Every rotor of our quadcopter has a tiny right-angle gear, and its mesh is only as good as the piece that holds motor and shaft together. That's yours. Origin where the two axes cross, x outward along the arm, mm.

The motor can is 7 across with its front face at x -7.3. A gear 3.12 across, already on its shaft, must pass through with it from behind. The upright shaft runs in two flanged bushes, 2.5 across with 1.2 long shanks. Their flanges, 3.5 across, bear at z ±3.75. A wheel 8.2 across lies between them, its top at z 2.47, and has to slide in from the outer end before the shaft.

The arm clamps the piece in an 8.1 bore that opens into a pod 11.1 wide inside. A stalled motor gives 4 mN m, about 3.3 N at the teeth. The can gets warm. Hand presses only. 400,000 a year.

One moulding holds all three seats, so the gear's position doesn't depend on how the arm closes. It is PA6, because the press fits need some toughness.

A sleeve 4.5 mm long, bored to 6.93 mm, grips the can. Its outside is up to 8.2 mm, so the arm's 8.1 mm bore clamps it and helps the grip when the nylon is warm. The 1.7 mm bulkhead stops the can, and its 3.7 mm hole lets the gear through.

Two cheeks reach out from it to the shaft, 5.3 mm apart and 1.1 mm thick. The end between them is open, so the wheel slides in. Their outer flats carry the bush flanges. The bush seats are 2.47 mm for a press fit, with nearly 1.4 mm of nylon around them at the round ends. One sliding pin forms both seats, which keeps the bushes in line.

The part in CadQuery (millimetres):

```python
"""Carrier."""

import math
import cadquery as cq

MOTOR_D = 7.0
MOTOR_X = -7.3
MODULE = 0.3
PINION_Z = 8
SHIFT = 0.2
PINION_D = MODULE * (PINION_Z + 2 + 2 * SHIFT)
CARRIER_D, SLEEVE_L, BULKHEAD, CHEEK_IN, CHEEK_OUT, CHEEK_R = 8.2, 4.5, 1.7, 2.65, 3.75, 2.6
BUSH_D = 2.5
PRESS = 0.03
MOTOR_PRESS = 0.07


def tan(degrees):
    return math.tan(math.radians(degrees))


def make_carrier():
    front = MOTOR_X + BULKHEAD
    end, seat, hole = MOTOR_X - SLEEVE_L, (MOTOR_D - MOTOR_PRESS) / 2, PINION_D / 2 + 0.3
    carrier = (
        cq.Workplane("XY")
        .polyline([(end, 0), (CHEEK_R + 1, 0), (CHEEK_R + 1, CARRIER_D / 2 - 0.11), (MOTOR_X, CARRIER_D / 2), (end, CARRIER_D / 2 - 0.05)])
        .close()
        .revolve(360, (0, 0, 0), (1, 0, 0))
    )

    # Two cheeks with round ends, a flat on each for its bush, and the wheel's room between them
    outline = (
        cq.Workplane("XY", origin=(0, 0, -5))
        .moveTo(MOTOR_X - 9, -5)
        .lineTo(front - 1.6, -5)
        .lineTo(front, -3.3)
        .lineTo(0, -CHEEK_R)
        .threePointArc((CHEEK_R, 0), (0, CHEEK_R))
        .lineTo(front, 3.3)
        .lineTo(front - 1.6, 5)
        .lineTo(MOTOR_X - 9, 5)
        .close()
        .extrude(10)
    )
    spread = 2 * (4 - front) * tan(0.5)
    room = (
        cq.Workplane("YZ", origin=(4, 0, 0))
        .rect(12 + spread, 2 * CHEEK_IN + spread)
        .workplane(offset=front - 4)
        .rect(12, 2 * CHEEK_IN)
        .loft(ruled=True)
    )
    flat = cq.Workplane("XY", origin=(1, 0, CHEEK_OUT)).rect(8, 12).extrude(6 - CHEEK_OUT)
    bush = cq.Workplane("XY").circle((BUSH_D - PRESS) / 2).extrude(6, both=True)
    carrier = carrier.intersect(outline).cut(room).cut(flat).cut(flat.mirror("XY")).cut(bush)

    # Seat for a 7 mm motor can
    motor = (
        cq.Workplane("XY")
        .polyline([(end, 0), (front, 0), (front, hole), (MOTOR_X, hole), (MOTOR_X, seat), (end + 0.4, seat), (end, seat + 0.1)])
        .close()
        .revolve(360, (0, 0, 0), (1, 0, 0))
    )
    return carrier.cut(motor)


result = make_carrier()
```
